- Job: close the window in a crawler track's outer side plate, through which a fitter greases the track tensioner. It keeps rubble and mud out, and comes off whenever the track is tensioned.
- Datum: centre of the window, x to the rear, y up.
- Window: 154 long, 73 high, corners of 20 radius, in an 8 mm steel plate.
- Threads in that plate: M10 at x = −94.7 and x = +183.3, both at y = 0.
- A slot for the idler's slide block begins at x = −120 and must stay free.
- The track shoes' edges stand 12 mm out from the plate's face. Nothing may stand out further, bolt heads of 6.4 mm included.
- Knocks from broken concrete; wet and gritty.
- 120 a year, for left and right tracks.

The 12 mm limit sets the thickness. With 6.4 mm taken by the bolt heads, 5.6 mm is left, so I take 4.76 mm S355 plate; cover and heads then stand out 11.2 mm.

The blank is 310 × 95 and centred between the two threads. It laps the window by 11 mm above and below, by 34 mm in front and by 122 mm behind. Its front edge stops 9 mm short of the idler's slot.

Two 11 mm holes, 278 apart, give the M10 bolts play for a welded frame. The plate is symmetrical, so one piece fits either track and either way up. It is laser-cut flat, with corners of 12 radius, and painted. There is no bend and no tooling.

The part in build123d (millimetres):

```python
"""Track cover.

x runs to the rear from the machine's middle and y up from the ground, so the window's centre, the brief's datum, lies at (-519.3, 256).
"""

import cmath
import math
from build123d import *

T5 = 4.76
CLEAR = {3: 3.2, 5: 5.5, 6: 6.6, 8: 9, 10: 11, 12: 13.5, 16: 17.5, 20: 22, 24: 25}
TRACK_COVER, TRACK_COVER_L, TRACK_COVER_H, TRACK_COVER_SCREWS = (-475, 256), 310, 95, 278


def swing(origin, angle, point):
    return origin + point * cmath.rect(1, math.radians(angle))


def xy(point):
    return point.real, point.imag


def circle_of(across, count, start=0):
    return [xy(swing(0, start + 360 * k / count, across / 2)) for k in range(count)]


def holes(d, *spots):
    with Locations(*spots):
        Circle(d / 2, mode=Mode.SUBTRACT)


TRACK_COVER_BOLTS = [(TRACK_COVER[0] + x, TRACK_COVER[1]) for x, _ in circle_of(TRACK_COVER_SCREWS, 2)]

with BuildPart() as cover:
    with BuildSketch():
        with Locations(TRACK_COVER):
            RectangleRounded(TRACK_COVER_L, TRACK_COVER_H, 12)
        holes(CLEAR[10], *TRACK_COVER_BOLTS)
    extrude(amount=T5)

result = cover.part
```
